In a prosthetic hand, a link to each of four fingers curls its outer segment. All four links pull on one fixed pivot, which is this part.

Measured along the pivot from the hand's middle:
- Four aluminium forks, centred at ±10 and ±30 mm, each 8 mm wide with a 2 mm slot in its middle and 2.55 mm bores.
- A steel link, 1.5 mm thick, turns on the part in each slot, through about 80 degrees.
- Load: up to 830 N on one link, in an overload.
- The finger segments swing past the part with a groove 3.3 mm wide. The side faces of the two inner fingers stand 0.7 mm each side of the middle.
- It goes in from the side after the fingers are in place, must not wander out, and must come out for repairs.
- Nothing may stand out beyond ±39 mm.
- Sweat and damp reach it. 300 a year.

The overload sets the steel. If each fork cheek holds at its middle, one link bends the rod with 415 N x 2.1 mm on 1.53 mm³, about 570 MPa. That would bend soft stainless, so I take 420, hardened and ground. The hardness also suits a surface on which links turn.

The rod is 2.5 mm across and 68 mm long, ending flush with the outer forks at ±34 mm. Both ends taper to 1.9 mm over 0.5 mm, so that it finds its way through eight cheeks and four links.

To keep it in, I use the narrow gap between the two inner fingers. One groove in the middle, 1.9 mm across and 0.55 mm wide, takes an E-clip 4.5 mm across. The clip can't enter the fingers' 3.3 mm groove, so the rod floats by only about half a millimetre each way. Pull the clip, and the rod slides out sideways.

CAD program (FreeCAD, mm):

```python
"""Anchor rod."""

import FreeCAD as App
import Part
from FreeCAD import Vector

PIN = 2.5
SHAFT = 3
ANCHOR_L = 68
SHAFT_CHAMFER = (0.6, 0.5)
CLIPS = {SHAFT: (2.3, 6, 0.6), PIN: (1.9, 4.5, 0.5)}  # E-clips DIN 6799 by their shafts: groove, outside, thickness
ANCHOR_CLIPS = (0,)


def about(size, middle=0):
    return middle - size / 2, middle + size / 2


def turned(profile):
    """Revolves (diameter, z) points about Z."""
    points = [Vector(d / 2, 0, z) for d, z in profile]
    section = Part.Face(Part.makePolygon(points + points[:1]))
    return section.revolve(Vector(0, 0, 0), Vector(0, 0, 1), 360)


def clip_grooves(d, clips):
    return [about(CLIPS[d][2] + 0.05, at) for at in clips]


d = PIN
length = ANCHOR_L
clips = ANCHOR_CLIPS

half, (less, along) = length / 2, SHAFT_CHAMFER
profile = [(0, -half), (d - less, -half), (d, along - half)]
for low, high in clip_grooves(d, clips):
    profile += [(d, low), (CLIPS[d][0], low), (CLIPS[d][0], high), (d, high)]
profile += [(d, half - along), (d - less, half), (0, half)]

result = turned(profile)
Part.show(result)
```
